The port wing of a patrol drone needs an upturned tip that cuts drag. It must come off, because the aileron's hinge pin is drawn out past it.

Measure inward from the skins' open end, and aft from the leading edge. The wing's end is a NACA 2414 section, 240 mm chord, with 0.5 mm skins. The wing falls 0.8° toward its tip, and its chord grows 1 mm for every 15 mm inward. The tip rib's face is 15 mm in. Two 3.4 mm holes in the lower skin are 7 mm in, at 55 and 115 aft. The 3 mm hinge pin ends 9 mm in, at 190 aft and 3.5 mm above the chord line; your part must stop it from working out.

It may reach 120 mm outward and 130 mm up. Side load is about 15 N at full speed. It lives outdoors in strong sun. We build 30 a year.

A shape that curves upward, sweeps back and tapers all at once would need a mould in any sheet process. At 30 a year I print it in PA12 and paint it black against the sun.

It is a hollow shell with 1.2 mm walls and a 1.4 mm trailing edge. The chord falls from 240 to 94 mm as the blade turns up to 72°, ending about 103 mm out and 109 mm up. The inside is open toward the wing, so loose powder comes out.

A hollow plug fits inside the skins. Against the wing's end section, its clearance grows from 0.15 mm at the mouth to 0.3 mm at its inner end, so it starts easily. Once it is home, the wing's fall and taper leave about 0.15 mm under the inner end and 0.6 mm over it; it sits snugly at the mouth. Two bosses with 2.2 mm pilots take tapping screws from below. An upright wall in the plug stands 0.5 mm from the hinge pin's end and keeps it in. Two screws out, and the pin is free.

The model, in build123d:

```python
"""Port winglet, in the whole drone's coordinates: x outward, y aft, z up.

The skins' open end is x = 1730; there the leading edge is y = 600 and the chord line z = 259.
"""

import math
from functools import cache
from build123d import *

BOND = 0.15  # the plug's clearance from the skins, at its mouth
SEAM = 0.15  # half the gap between two shells
RIB = 3
PILOT = 2.2
WING_Z, ROOT_X, TIP_X, ROOT_CHORD, TIP_CHORD, DROOP = 280, 226, 1730, 340, 240, 0.8  # each wing falls toward its tip
SPAR_Y, SPAR_SHARE, WING_THICKNESS, WING_CAMBER, SKIN = 672, 0.3, 0.14, 0.02, 0.5
WINGLET = [  # x, rise, cant, leading edge, chord, thickness
    (1755, 2, 12, 603, 236, 0.135), (1778, 10, 32, 614, 224, 0.13), (1797, 26, 52, 638, 202, 0.12),
    (1810, 50, 66, 672, 172, 0.11), (1821, 78, 70, 712, 136, 0.1), (1830, 106, 72, 758, 94, 0.08)]
SHELL, WINGLET_EDGE = 1.2, 0.7  # wall of printed fairings; half their trailing edge
WINGLET_SCREWS = [(1723, 655), (1723, 715)]
RIB_X = [ROOT_X, 414, 443, 620, 800, 975, 1160, 1350, 1530, 1712]
AILERON_HINGE = (790, 283.5)
PIN_GRIP = 6
BASE = (Align.CENTER, Align.CENTER, Align.MIN)
CUT = Mode.SUBTRACT
Z = Vector(0, 0, 1)


def around(middle, size):
    return middle - size / 2, middle + size / 2


def facing(point, normal):
    return Plane(point, z_dir=normal).location


def block(xs, ys, zs, mode=Mode.ADD):
    with Locations(tuple(sum(r) / 2 for r in (xs, ys, zs))):
        Box(*(abs(r[1] - r[0]) for r in (xs, ys, zs)), mode=mode)


def rod(start, way, length, d, mode=Mode.ADD):
    with Locations(facing(start, way)):
        Cylinder(d / 2, length, align=BASE, mode=mode)


def curve(points):
    return Edge.make_spline([Vector(p) for p in points], parameters=list(range(len(points))))


def outline(*runs):
    """A closed wire: a spline through each run of points, and straight lines from one run to the next."""
    edges = []
    for run, following in zip(runs, runs[1:] + runs[:1]):
        if len(run) > 1:
            edges.append(curve(run) if len(run) > 2 else Edge.make_line(*run))
        if (Vector(run[-1]) - Vector(following[0])).length > 1e-6:
            edges.append(Edge.make_line(run[-1], following[0]))
    return Wire(edges)


def steps(first, last, count):
    return [first + (last - first) * k / count for k in range(count + 1)]


def drop(x):
    return (x - ROOT_X) * math.tan(math.radians(DROOP))


def level_foil(x):
    """Leading edge, height, chord, thickness and camber at a station of the wing, before it droops."""
    chord = ROOT_CHORD + (TIP_CHORD - ROOT_CHORD) * (x - ROOT_X) / (TIP_X - ROOT_X)
    return SPAR_Y - SPAR_SHARE * chord, WING_Z, chord, WING_THICKNESS, WING_CAMBER


def wing_foil(x):
    nose, level, *shape = level_foil(x)
    return nose, level - drop(x), *shape


def foil_point(foil, u, side, inset=0.0, edge=SKIN + SEAM):
    """(y, z) at the share u of the chord on a NACA four-digit section with a blunt trailing edge."""
    nose, level, chord, thickness, camber = foil

    def rise(u):
        half = 5 * thickness * (0.2969 * u ** 0.5 - 0.126 * u - 0.3516 * u ** 2 + 0.2843 * u ** 3 - 0.1036 * u ** 4)
        middle = camber * (u * (0.8 - u) / 0.16 if u < 0.4 else (0.2 + 0.8 * u - u * u) / 0.36)
        return chord * (middle + side * half) + side * edge * u

    slope = math.atan2(side * (rise(u + 1e-6) - rise(u)), 1e-6 * chord) if u else math.pi / 2
    return nose + u * chord + inset * math.sin(slope), level + rise(u) - side * inset * math.cos(slope)


def foil_side(foil, side, inset=0.0, end=1.0, **edge):
    return [foil_point(foil, end * (1 - math.cos(a)), side, inset, **edge) for a in steps(0, math.pi / 2, 18)]


def foil_loop(foil, inset=0.0, end=1.0, **edge):
    """From the trailing edge over the top, round the nose and back underneath."""
    return foil_side(foil, 1, inset, end, **edge)[::-1] + foil_side(foil, -1, inset, end, **edge)[1:]


def height(foil, y, side, inset=0.0):
    u = (y - foil[0]) / foil[2]
    return foil_point(foil, u + (y - foil_point(foil, u, side, inset)[0]) / foil[2], side, inset)[1]


def at_x(x, points):
    return [(x, y, z) for y, z in points]


def foil_solid(foil_at, xs, inset=0.0, end=1.0):
    return Solid.make_loft([outline(at_x(x, foil_loop(foil_at(x), inset, end))) for x in xs], ruled=True)


@cache
def make_port_winglet():
    def section(row, wall):
        x, rise, cant, nose, chord, thickness = row
        z = wing_foil(TIP_X)[1] + rise
        up = Vector(-math.sin(math.radians(cant)), 0, math.cos(math.radians(cant)))
        foil, edge = (nose, 0, chord, thickness, WING_CAMBER), WINGLET_EDGE
        points = foil_loop(foil, edge=edge)
        if wall:  # the room inside stops short of the sharp nose and trailing edge
            over, under = ([foil_point(foil, u, side, wall, edge) for u in steps(0.03, 0.88, 12)] for side in (1, -1))
            return outline(*([Vector(x, y, z) + up * h for y, h in run] for run in (over, under[::-1])))
        return outline([Vector(x, y, z) + up * h for y, h in points])

    nose, _, chord, *_ = wing_foil(TIP_X)
    root = lambda x: (x, 0, 0, nose, chord, WING_THICKNESS)
    plug, tip = (RIB_X[-1] + RIB + 1, TIP_X + 1), math.radians(WINGLET[-1][2])
    with BuildPart() as winglet:
        add(Solid.make_loft([section(row, 0) for row in (root(TIP_X + 2 * SEAM), *WINGLET)]))
        add(Solid.make_loft([section(row, SHELL) for row in (root(TIP_X + RIB), *WINGLET)]), mode=CUT)
        extrude(Face(section(WINGLET[-1], 0)), amount=SHELL, dir=(math.cos(tip), 0, math.sin(tip)))
        # The plug has the tip's section and narrows inward, so that it slides in between the skins
        add(Solid.make_loft([outline(at_x(x, foil_loop(wing_foil(TIP_X), SKIN + gap, 0.94))) for x, gap in zip(plug, (2 * BOND, BOND))], ruled=True))
        add(foil_solid(lambda x: wing_foil(TIP_X), (plug[0] - 1, TIP_X + RIB + 1), SKIN + BOND + SHELL + 0.3, 0.84), mode=CUT)
        inside = lambda y: [height(wing_foil(TIP_X), y, side, SKIN + BOND + SHELL / 2) for side in (-1, 1)]
        stop = plug[0] + PIN_GRIP - 0.5  # keeps the aileron's pin in
        block((stop, stop + 2), around(AILERON_HINGE[0], 7), inside(AILERON_HINGE[0]))
        for x, y in WINGLET_SCREWS:
            rod((x, y, inside(y)[0]), Z, 10, 7)
            rod((x, y, inside(y)[0] - 2), Z, 12, PILOT, CUT)
    return winglet.part


result = make_port_winglet()
```
